- Closes the back of a benchtop machine, round its mains wiring, 24 V supply, controller and lift motor.
- Datum: middle of the column plate's back face, at the plinth's top; x across, y back, z up.
- Two ribs: outer faces at x ±124.2, ending at y 66, M3 threads at y 6, z 10 and 254.
- Cap above: lower edge at z 507 as far as y 16, then an arc of 73 mm radius down to z 480 at y 72.5. M3 threads in its sides at y 6, z 498.
- C14 inlet: body 27.6 x 47.6 mm at x 70, z 81; M3 screws 20 mm to each side. The plug pushes and pulls here.
- Parts inside reach y 72.2; the plinth ends at y 94.
- Up to 220 W goes in, without a fan. Motor at z 101 to 211, supply at z 249 to 443.
- Any metal must be earthed, at x 95, z 37.
- Wiped with ethanol; 200 a year.

Sheet steel suits a plain enclosure round mains wiring: it can be earthed, and folding needs no mould. The cover is 1.5 mm DC01, laser-cut, bent twice into a U and powder coated, except at the earth stud.

- **Fit:** 249 mm inside leaves 0.3 mm at each rib. The ribs end 6.5 mm before the bends begin, so the sides can spring a little as the cover goes on.
- **Depth:** the back's inner face is at y 74.5, 2.3 mm behind the parts inside.
- **Cooling:** 54 slots of 50 x 3 mm give 54 x 148 = 8,000 mm² of opening. The lowest rows let cool air in; the others are level with the motor and the supply. At 3 mm they are too narrow for a finger.
- **Inlet:** a 28 x 48 mm hole, 0.2 mm clear round the body, and a 4 mm hole for the earth stud. Powder insulates, and a coat all over would leave the cover unearthed. So the stud is pressed in before coating, and its thread and a 12 mm circle round it on the inside are masked: the earth tag, 9 mm across, lies on bare steel.
- **Seams:** the upper edge follows the cap, and three M3 screws hold each side.

CAD program (build123d, mm):

```python
"""Rear cover, drawn where it stands in the machine: the brief's datum is at (0, 84, 19) here."""

import itertools
import math
from collections import namedtuple
from functools import cache
from build123d import *

UP, DOWN, FRONT, BACK, RIGHT, LEFT = (0, 0, 1), (0, 0, -1), (0, -1, 0), (0, 1, 0), (1, 0, 0), (-1, 0, 0)
STANDING, HANGING = (Align.CENTER, Align.CENTER, Align.MIN), (Align.CENTER, Align.CENTER, Align.MAX)


def pair(half, about=0):
    return [about - half, about + half]


def row(pitch, count, about=0):
    return [about + pitch * (k - (count - 1) / 2) for k in range(count)]


def about_each(half, middles):
    return [v for middle in middles for v in pair(half, middle)]


def grid(*axes):
    return list(itertools.product(*axes))


def facing(at, way):
    """A place whose z axis points that way."""
    return Plane(at, x_dir=BACK if way[0] else RIGHT, z_dir=way).location


FOOT_H = 4
PLINTH_T = 15
FLOOR = FOOT_H + PLINTH_T
BODY_W, BODY_BACK = 252, 160
FACE_Y, COLUMN_T, COLUMN_TOP = 76, 8, 526
COLUMN_BACK = FACE_Y + COLUMN_T
SHEET, BEND_R, PLATE, COVER_PLAY = 1.5, 2, 12, 0.3
RIB_D, BRIDGE_D, RIB_X = 66, 72, BODY_W / 2 - SHEET - COVER_PLAY - PLATE / 2  # ribs, bridge and tie
RIB_Y = COLUMN_BACK + RIB_D / 2  # the ribs end short of the rear cover's bends, so that its flanges can spring
SPAN = 2 * RIB_X - PLATE
DOWEL_D = 5  # dowels square the head to the deck
Guide = namedtuple("Guide", "width height length pitch holes screw car_w car_l top gap across along thread")
LIFT_GUIDE = Guide(15, 10, 222, 40, 6, 3, 32, 42, 16, 4, 25, 20, 4)
CROSS_GUIDE = Guide(12, 8, 95, 25, 4, 3, 27, 45, 13, 3, 20, 20, 3.5)
DECK_GUIDE = Guide(24, 8.5, 694, 40, 17, 4, 40, 46, 14, 3.4, 28, 15, 3.6)
RAIL_SINK = 4.5
Motor = namedtuple("Motor", "size length pilot pilot_h holes shaft reach")
LIFT_MOTOR, PUMP_MOTOR = Motor(56.4, 110, 38.1, 1.6, 47.14, 10, 315), Motor(56.4, 90, 38.1, 1.6, 47.14, 10, 65)
DECK_MOTOR, CROSS_MOTOR = Motor(42.3, 40, 22, 2, 31, 5, 24), Motor(42.3, 34, 22, 2, 31, 8, 40)
MOTOR_EAR = 5
Nut = namedtuple("Nut", "bore body length flange thick holes screw")
NUT_10, NUT_8, BALL_NUT = Nut(10, 14, 20, 30, 5, 15.6, 4), Nut(8, 10.2, 15, 22, 3.5, 11.3, 3), Nut(10, 18, 28, 36, 5, 19.8, 4)
DECK_AT = Vector(0, 0, 84)
DECK_TRAVEL = 280
DECK_CARS = pair(44)
CHANNEL_DEPTH = 9
BUMPER_D, BUMPER_H, BUMPER_Y = 8, 6, 16
BUMPER_X = DECK_CARS[1] + DECK_TRAVEL + (DECK_GUIDE.car_l + BUMPER_D) / 2
DECK_RAIL_Z = DECK_AT.Z + CHANNEL_DEPTH
MODULE = 1
TEETH = 18
PINION_Y = 25
RACK_W = 12
RACK_H = 8
RACK_AT = Vector(0, PINION_Y + MODULE * TEETH / 2, DECK_RAIL_Z - RACK_H)
CHANNEL_BACK = RACK_AT.Y - MODULE + RACK_W
CAR_SEAT_DEPTH = 1
SADDLE_TOP = DECK_RAIL_Z - DECK_GUIDE.top + CAR_SEAT_DEPTH
SADDLE_AT = Vector(0, -6, SADDLE_TOP - PLATE)
RISER_X = 80
RISER_L = 96
RISER_TOP = SADDLE_AT.Z - CROSS_GUIDE.top
CROSS_T = 8
CROSS_AT = Vector(0, -(RISER_L + CROSS_T) / 2, FLOOR + 1)
CROSS_MOTOR_AT = Vector(-46, CROSS_AT.Y - CROSS_T / 2, 42)
LUG_AT = Vector(CROSS_MOTOR_AT.X, -28, 29)
CROSS_NUT_AT = Vector(LUG_AT.X, LUG_AT.Y - PLATE / 2, CROSS_MOTOR_AT.Z)
DRIP_T = 2
DRIP_FALL = 1
LIFT_DOWN = 62
LIFT_UP = 40
LIFT_RAIL_X, LIFT_RAIL_Z, LIFT_H = 40, 354, 122
LIFT_AT = Vector(0, COLUMN_BACK + LIFT_GUIDE.top + PLATE / 2, 304)
LIFT_CARS = pair(38.5, LIFT_AT.Z + LIFT_H / 2)
BRIDGE_AT = Vector(0, COLUMN_BACK + BRIDGE_D / 2, LIFT_AT.Z - LIFT_DOWN - PLATE)
TIE_D = 34
DUCTS = {"hood": -88, "low volts": -56, "mains": 56}
TIE_AT = Vector(0, COLUMN_BACK + TIE_D / 2, LIFT_AT.Z + LIFT_H + LIFT_UP)
NUT_BLOCK_D = 32
NUT_BLOCK_H = 30
NUT_BLOCK_AT = Vector(0, LIFT_AT.Y + (PLATE + NUT_BLOCK_D) / 2, LIFT_CARS[0] - NUT_BLOCK_H / 2)
CELL_H = 20
CELL_AT = NUT_BLOCK_AT + (0, 0, NUT_BLOCK_H)
LIFT_NUT_AT = CELL_AT + (0, 0, CELL_H)
LIFT_MOTOR_AT = Vector(0, NUT_BLOCK_AT.Y, BRIDGE_AT.Z)
HEAD_W = 124
HEAD_D = 90
BLOCK_H = 35
CHEEK_T = 6
HEAD_SHEET = 4
BLOCK_AT = Vector(0, 0, 220)
DRAW, BLOW_OUT, EJECT = 18, 2, 6
SEAL_AT = BLOCK_AT + (0, 0, BLOCK_H)
DRIVE_T = 8
YOKE_T = 18
DRIVE_AT = SEAL_AT + (0, 0, PLATE + BLOW_OUT + EJECT)
YOKE_AT = DRIVE_AT + (0, 0, DRIVE_T)
POST_H = 14
POST_AT = YOKE_AT + (0, 0, YOKE_T)
PUMP_NUT_AT = POST_AT + (0, 0, POST_H)
TOP_AT = PUMP_NUT_AT + (0, 0, BALL_NUT.length + DRAW)
PUMP_MOTOR_AT = TOP_AT + (0, 0, PLATE)
RODS = pair(45)
BUSH_FLANGE = (25, 40, 6)
BUSH_HOLES = 29
WALL = 3
LEAN = 14.5
HOOD_FACE = Plane((0, -111, 322), x_dir=RIGHT, z_dir=(0, -math.cos(math.radians(LEAN)), math.sin(math.radians(LEAN))))
SEAM_FRONT, SEAM_ARC, SEAM_R = (-130, 501), [(100, COLUMN_TOP), (BODY_BACK - BEND_R - SHEET, 499)], 73
SILL_X = 102
TRIM_Z = 246
LIGHT_Y = 29
VENT_L, VENT_W, VENTS = 50, 3, grid(row(60, 3), row(8, 3, 48) + row(8, 6, 195) + row(8, 3, 310) + row(8, 6, 440))
BOARD_T, STANDOFF_H = 1.6, 8
CONTROLLER_HOLES = grid(row(75, 3), pair(35))
CONTROLLER = Plane((-70, COLUMN_BACK + STANDOFF_H, 142), x_dir=UP, z_dir=BACK)
LIGHT_BOARD_HOLES = grid(pair(62), [0])
LIGHT_BOARD = HOOD_FACE.shift_origin(HOOD_FACE.from_local_coords((0, LIGHT_Y, 0))).offset(5)
SUPPLY_EAR = (10, 3)
SUPPLY_AT = Plane((SPAN / 2, RIB_Y, 365), x_dir=DOWN, z_dir=LEFT)  # on the right rib, high above all liquid
INLET_AT = Vector(70, BODY_BACK, 100)
INLET_HOLE = (28, 48)
INLET_FLANGE = (50, 58, 3)
EARTH_Y, EARTH_ZS, TAG_T = 120, row(16, 4, 170), 0.8  # a screw each for the leads of inlet, supply, rear cover and column plate
COVER_EARTH_AT, COLUMN_EARTH_AT = Vector(95, BODY_BACK, 56), Vector(100, COLUMN_BACK, 60)
CLIP_FOOT = 1.5
CLIP_REACH = 9
CLEARANCE = {2.9: 3.4, 3: 3.4, 3.5: 4, 4: 4.5, 5: 5.5, 6: 6.6}
COUNTERBORE = {2.9: 6.5, 3: 6.5, 3.5: 8, 4: 8, 5: 10, 6: 11}
CAP, BUTTON, SUNK, TAPPING, DOWEL = "ISO4762", "ISO7380", "ISO10642", "TAPPING", "ISO2338"
HEADS = {CAP: {3: (5.5, 3), 4: (7, 4), 5: (8.5, 5), 6: (10, 6)}, BUTTON: {3: (5.7, 1.65)},
         SUNK: {3: (6.72, 1.86), 4: (8.96, 2.48), 5: (11.2, 3.1)}, TAPPING: {2.9: (5.5, 2.4), 3.5: (6.6, 2.9)}}
Screws = namedtuple("Screws", "kind d length places")


def screws(kind, d, length, way, xs, ys, zs):
    """A pattern of screws whose heads look that way; with no way, outward to each side."""
    return Screws(kind, d, length, [facing(p, way or (RIGHT if p[0] > 0 else LEFT)) for p in grid(xs, ys, zs)])


def on_plane(kind, d, length, plane, spots):
    return Screws(kind, d, length, [plane.location * Pos(spot) for spot in spots])


def rail_holes(guide, about=0):
    return row(guide.pitch, guide.holes, about)


RIB_SIDES, CHEEK_SIDES = pair(RIB_X + PLATE / 2), pair(HEAD_W / 2 + CHEEK_T)
SCREWS = {
    "Rib screw": screws(CAP, 6, 20, DOWN, pair(RIB_X), pair(21, RIB_Y + 2), [FOOT_H + 7]),
    "Column screw": screws(SUNK, 5, 20, FRONT, pair(RIB_X), [FACE_Y], [48, 68, 290, 370, 450]),
    "Bridge screw": screws(SUNK, 5, 25, None, RIB_SIDES, row(24, 3, RIB_Y), [BRIDGE_AT.Z + PLATE / 2]),
    "Tie screw": screws(SUNK, 5, 25, None, RIB_SIDES, pair(10, TIE_AT.Y), [TIE_AT.Z + PLATE / 2]),
    "Lift rail screw": screws(CAP, 3, 12, BACK, pair(LIFT_RAIL_X), [COLUMN_BACK + LIFT_GUIDE.height - RAIL_SINK], rail_holes(LIFT_GUIDE, LIFT_RAIL_Z)),
    "Lift plate screw": screws(CAP, 3, 12, BACK, about_each(LIFT_GUIDE.across / 2, pair(LIFT_RAIL_X)), [LIFT_AT.Y + 2.5], about_each(LIFT_GUIDE.along / 2, LIFT_CARS)),
    "Nut block screw": screws(CAP, 6, 40, BACK, pair(18), [NUT_BLOCK_AT.Y + NUT_BLOCK_D / 2 - 3], pair(7.5, LIFT_CARS[0])),
    "Load cell screw": screws(CAP, 4, 35, DOWN, pair(NUT_10.holes / 2), pair(NUT_10.holes / 2, CELL_AT.Y), [NUT_BLOCK_AT.Z]),
    "Lift nut screw": screws(CAP, 4, 12, UP, pair(NUT_10.holes / 2), pair(NUT_10.holes / 2, LIFT_NUT_AT.Y), [LIFT_NUT_AT.Z + NUT_10.thick]),
    "Lift motor screw": screws(CAP, 4, 14, DOWN, pair(LIFT_MOTOR.holes / 2), pair(LIFT_MOTOR.holes / 2, LIFT_MOTOR_AT.Y), [LIFT_MOTOR_AT.Z - MOTOR_EAR]),
    "Arm screw": screws(CAP, 6, 20, None, CHEEK_SIDES, [LIFT_AT.Y], row(12, 4, sum(LIFT_CARS) / 2)),
    "Cheek screw": screws(SUNK, 5, 16, None, CHEEK_SIDES, pair(38), [SEAL_AT.Z + PLATE / 2, TOP_AT.Z + PLATE / 2]),
    "Block screw": screws(SUNK, 4, 20, UP, row(36, 3), pair(40), [SEAL_AT.Z + PLATE]),
    "Yoke screw": screws(SUNK, 4, 25, UP, row(36, 3), pair(39), [POST_AT.Z]),
    "Pump nut screw": screws(CAP, 4, 25, UP, pair(BALL_NUT.holes / 2), pair(BALL_NUT.holes / 2), [PUMP_NUT_AT.Z + BALL_NUT.thick]),
    "Pump motor screw": screws(CAP, 4, 14, UP, pair(PUMP_MOTOR.holes / 2), pair(PUMP_MOTOR.holes / 2), [PUMP_MOTOR_AT.Z + MOTOR_EAR]),
    "Bush screw": screws(CAP, 4, 14, UP, RODS, pair(BUSH_HOLES / 2), [PUMP_MOTOR_AT.Z + BUSH_FLANGE[2]]),
    "Head front screw": screws(BUTTON, 3, 10, FRONT, pair(18), [-HEAD_D / 2 - HEAD_SHEET], [SEAL_AT.Z + PLATE / 2, TOP_AT.Z + PLATE / 2]),
    "Head back screw": screws(BUTTON, 3, 10, BACK, pair(18), [HEAD_D / 2 + HEAD_SHEET], [SEAL_AT.Z + PLATE / 2, TOP_AT.Z + PLATE / 2]),
    "Riser screw": screws(CAP, 5, 20, DOWN, pair(RISER_X), pair(24), [FOOT_H + 6]),
    "Cross plate screw": screws(CAP, 5, 16, FRONT, pair(RISER_X), [CROSS_MOTOR_AT.Y], pair(9, 37)),
    "Cross rail screw": screws(CAP, 3, 8, UP, pair(RISER_X), rail_holes(CROSS_GUIDE), [RISER_TOP + CROSS_GUIDE.height - RAIL_SINK]),
    "Cross motor screw": screws(CAP, 3, 12, BACK, pair(CROSS_MOTOR.holes / 2, CROSS_MOTOR_AT.X), [-RISER_L / 2], pair(CROSS_MOTOR.holes / 2, CROSS_MOTOR_AT.Z)),
    "Cross nut screw": screws(CAP, 3, 10, FRONT, pair(NUT_8.holes / 2, CROSS_NUT_AT.X), [CROSS_NUT_AT.Y - NUT_8.thick], pair(NUT_8.holes / 2, CROSS_NUT_AT.Z)),
    "Lug screw": screws(CAP, 4, 16, UP, pair(9, LUG_AT.X), [LUG_AT.Y], [SADDLE_TOP - 4.5]),
    "Saddle screw": screws(CAP, 3, 10, UP, about_each(CROSS_GUIDE.across / 2, pair(RISER_X)), pair(CROSS_GUIDE.along / 2), [SADDLE_TOP - 5]),
    "Deck motor screw": screws(CAP, 3, 12, UP, pair(DECK_MOTOR.holes / 2), pair(DECK_MOTOR.holes / 2, PINION_Y), [SADDLE_TOP - 3.5]),
    "Deck carriage screw": screws(CAP, 3, 10, DOWN, about_each(DECK_GUIDE.along / 2, DECK_CARS), pair(DECK_GUIDE.across / 2), [SADDLE_AT.Z + 4]),
    "Deck rail screw": screws(CAP, 4, 8, DOWN, rail_holes(DECK_GUIDE), [0], [DECK_RAIL_Z - DECK_GUIDE.height + RAIL_SINK]),
    "Rack screw": screws(CAP, 3, 8, DOWN, row(138, 5), [CHANNEL_BACK - 5], [RACK_AT.Z + 4]),
    "Bumper screw": screws(BUTTON, 3, 12, DOWN, pair(BUMPER_X), [BUMPER_Y], [DECK_RAIL_Z - BUMPER_H]),
    "Drip plate screw": screws(SUNK, 3, 10, UP, pair(86), pair(40), [SADDLE_TOP + DRIP_T + DRIP_FALL]),
    "Base cover screw": screws(CAP, 4, 16, DOWN, pair(112), [-78, 56], [FOOT_H + 6]),
    "Hood screw": screws(CAP, 4, 16, BACK, pair(SILL_X), [COLUMN_BACK], [270, 517]),
    "Trim screw": screws(TAPPING, 3.5, 19, DOWN, pair(SILL_X), [-44, 54], [TRIM_Z + 7]),
    "Rear cover screw": screws(BUTTON, 3, 8, None, pair(BODY_W / 2), [90], [29, 273]),
    "Cap screw": screws(BUTTON, 3, 8, None, pair(BODY_W / 2), [90], [517]),
    "Cradle screw": on_plane(TAPPING, 3.5, 13, Plane(HOOD_FACE.offset(-WALL).origin, RIGHT, -HOOD_FACE.z_dir), grid(pair(78), [-22, -52])),
    "Light board screw": on_plane(TAPPING, 2.9, 9.5, Plane(LIGHT_BOARD.origin, RIGHT, -LIGHT_BOARD.z_dir), LIGHT_BOARD_HOLES),
    "Controller screw": on_plane(CAP, 3, 6, CONTROLLER.offset(BOARD_T), CONTROLLER_HOLES),
    "Supply screw": on_plane(CAP, 3, 10, SUPPLY_AT.offset(SUPPLY_EAR[1]), grid(pair(92), pair(20))),
    "Inlet screw": screws(SUNK, 3, 10, BACK, pair(20, INLET_AT.X), [BODY_BACK + INLET_FLANGE[2]], [INLET_AT.Z]),
    "Earth screw": screws(CAP, 4, 10, LEFT, [SPAN / 2 - TAG_T], [EARTH_Y], EARTH_ZS),
    "Column earth screw": screws(CAP, 4, 8, BACK, [COLUMN_EARTH_AT.X], [COLUMN_BACK + TAG_T], [COLUMN_EARTH_AT.Z]),
    "Head clip screw": screws(BUTTON, 3, 6, LEFT, [CHEEK_SIDES[0] - CLIP_FOOT], [24], [385]),
    "Column clip screw": screws(BUTTON, 3, 6, FRONT, [CLIP_REACH + DUCTS["hood"]], [FACE_Y - CLIP_FOOT], [430]),
    # Dowels stand on their inner ends; the left lift rail and its carriages lie against theirs
    "Rib dowel": screws(DOWEL, DOWEL_D, 20, DOWN, pair(RIB_X), [RIB_Y + 2], [FLOOR + 8]),
    "Riser dowel": screws(DOWEL, DOWEL_D, 20, DOWN, pair(RISER_X), [0], [FLOOR + 8]),
    "Rail dowel": screws(DOWEL, DOWEL_D, 10, BACK, [(LIFT_GUIDE.width + DOWEL_D) / 2 - LIFT_RAIL_X], [FACE_Y], pair(80, LIFT_RAIL_Z)),
    "Carriage dowel": screws(DOWEL, DOWEL_D, 14, FRONT, [(LIFT_GUIDE.car_w + DOWEL_D) / 2 - LIFT_RAIL_X], [LIFT_AT.Y + 4], LIFT_CARS),
    "Arm dowel": screws(DOWEL, DOWEL_D, 20, None, pair(HEAD_W / 2 - 9), [LIFT_AT.Y], LIFT_CARS),
}


def seats(at, name):
    """The places of a pattern of screws, seen from a piece that stands at `at`."""
    origin = at.location if isinstance(at, Plane) else Pos(at)
    return Locations(*(origin.inverse() * place for place in SCREWS[name].places))


def sink(d, depth):
    Cylinder(d / 2, depth, align=HANGING, mode=Mode.SUBTRACT)


def clear(at, *names):
    """Clearance holes, with the counterbore or countersink that the heads need."""
    for name in names:
        kind, d, length, _ = SCREWS[name]
        with seats(at, name):
            sink(CLEARANCE[d], length)
            if kind == SUNK:
                head, high = HEADS[SUNK][d]
                Cone(d / 2, head / 2, high, align=HANGING, mode=Mode.SUBTRACT)
            else:
                Cylinder(COUNTERBORE[d] / 2, 8, align=STANDING, mode=Mode.SUBTRACT)


ORIGIN = Vector(0, 0, 0)


@cache
def under_seam():
    """All that lies under the cap's lower edge."""
    far = BODY_BACK + 10
    with BuildPart() as zone:
        with BuildSketch(Plane.YZ):
            with BuildLine():
                Polyline(SEAM_ARC[1], (far, SEAM_ARC[1][1]), (far, 0), (SEAM_FRONT[0], 0), SEAM_FRONT, (FACE_Y, COLUMN_TOP), SEAM_ARC[0])
                RadiusArc(*SEAM_ARC, SEAM_R)
            make_face()
        extrude(amount=BODY_W, both=True)
    return zone.part


with BuildPart() as cover:
    with BuildSketch(Plane.XY.offset(FLOOR)):
        with Locations((0, BODY_BACK)):
            RectangleRounded(BODY_W, BODY_BACK, BEND_R + SHEET, align=(Align.CENTER, Align.MAX))
        with Locations((0, BODY_BACK - SHEET)):
            RectangleRounded(BODY_W - 2 * SHEET, BODY_BACK, BEND_R, align=(Align.CENTER, Align.MAX), mode=Mode.SUBTRACT)
    extrude(amount=COLUMN_TOP - FLOOR)
    split(bisect_by=Plane.XZ.offset(-COLUMN_BACK), keep=Keep.BOTTOM)
    add(under_seam(), mode=Mode.INTERSECT)
    with BuildSketch(Plane.XZ.offset(-BODY_BACK)):
        with Locations(*VENTS):
            SlotOverall(VENT_L, VENT_W)
        with Locations((INLET_AT.X, INLET_AT.Z)):
            Rectangle(*INLET_HOLE)
        with Locations(*((p.position.X, p.position.Z) for p in SCREWS["Inlet screw"].places)):
            Circle(CLEARANCE[3] / 2)
        with Locations((COVER_EARTH_AT.X, COVER_EARTH_AT.Z)):  # earth stud: mask its thread and a circle of 12 inside from the powder
            Circle(2)
    extrude(amount=SHEET, mode=Mode.SUBTRACT)
    clear(ORIGIN, "Rear cover screw", "Cap screw")

result = cover.part
```
